Between the base and the raised deck of a delivery robot is a slot through which two laser scanners look out. This part closes the base at the bottom of that slot. Positions are from the robot's centre.

- It lies on rails 220 mm above the floor, inside an 813 x 534 mm opening of the painted white shell, corner radius 61 mm. The shell's rim is at 224 mm, and neither this part nor its fasteners may stand above it.
- Passing through: four 25 mm posts at (±253, ±212), a 25 mm cable tube at (-209.5, 0) and two 60 x 60 mm scanners at (±262, 0).
- Brackets with M3 threads wait at (±398.5, ±138), (±237, ±259) and (±48, ±259).
- Warm air from the electronics must get out.
- It is lowered over the posts and comes off for service. 300 a year.

The cover is flat and carries nothing, so it is cut by laser from 3 mm ABS sheet and painted like the shell beside it. On the rails its top comes to 223 mm, 1 mm under the shell's rim and out of the scanners' view.

At 811 x 532 mm it leaves an even 1 mm gap in the shell's opening. The posts and the cable tube get 27 mm holes and the scanners 64 mm square windows. That is 1 to 2 mm of clearance all round, enough to lower the sheet over all seven at once.

Twelve M3 screws hold it. They are countersunk, because a raised head would stand above the rim. The sinks are drilled after the laser cut.

Twelve slots, 5 x 120 mm, in the middle let warm air out under the deck. Together they open about 71 cm². The deck above keeps spills off them.

CAD program (CadQuery, mm):

```python
"""Top cover. Its underside lies on z = 0, which is 220 mm above the floor; x and y are from the robot's centre."""

import cadquery as cq

BASE_L, BASE_W, BASE_R = 871, 592, 90
COVER_T = 3
OPENING_IN, COVER_GAP = 29, 1  # the top opening, in from the skirt's edge
END_SCREW_Y = 138
SIDE_SCREW_X = 237
COVER_SCREW_IN = 37
TWIN_COVER_PITCH = 96
RAIL_Y = 212
FRONT_X = -223
CROSS_T = 2
LOOM_D = 25
LOOM_X = FRONT_X + (CROSS_T + LOOM_D) / 2
SCANNER_X = 262
SCANNER_W = 60
POST_X, POST_D = 253, 25
CLEAR = {2.5: 2.9, 3: 3.4, 4: 4.5, 5: 5.5, 8: 9, 10: 11}
SINK_D = 6.72
SIDES = (-1, 1)
CORNERS = [(a, b) for a in SIDES for b in SIDES]


def grid(pitch, middle=(0, 0)):
    """The corners of a screw pattern; a pitch of 0 gives a pair."""
    return sorted({(middle[0] + a * pitch[0] / 2, middle[1] + b * pitch[1] / 2) for a, b in CORNERS})


COVER_SCREWS = grid((BASE_L - 2 * COVER_SCREW_IN, 2 * END_SCREW_Y))
COVER_SCREWS += grid((2 * SIDE_SCREW_X, BASE_W - 2 * COVER_SCREW_IN))
COVER_SCREWS += grid((TWIN_COVER_PITCH, BASE_W - 2 * COVER_SCREW_IN))
POSTS = grid((2 * POST_X, 2 * RAIL_Y))


def top_opening(gap=0):
    step = OPENING_IN + gap
    return cq.Sketch().rect(BASE_L - 2 * step, BASE_W - 2 * step).vertices().fillet(BASE_R - step).reset()


scanner_window = cq.Sketch().rect(SCANNER_W + 4, SCANNER_W + 4).vertices().fillet(8).reset()

cover = (
    cq.Workplane("XY")
    .placeSketch(top_opening(COVER_GAP))
    .extrude(COVER_T)
    .pushPoints(POSTS + [(LOOM_X, 0)])
    .circle(POST_D / 2 + 1)
    .cutBlind(COVER_T)
    .pushPoints(grid((2 * SCANNER_X, 0)))
    .placeSketch(scanner_window)
    .cutBlind(COVER_T)
    .rarray(14, 1, 12, 1)  # warm air leaves under the deck
    .slot2D(120, 5, 90)
    .cutBlind(COVER_T)
    .faces(">Z")
    .workplane(origin=(0, 0, COVER_T))
    .pushPoints(COVER_SCREWS)
    .cskHole(CLEAR[3], SINK_D, 90)
)

result = cover
```
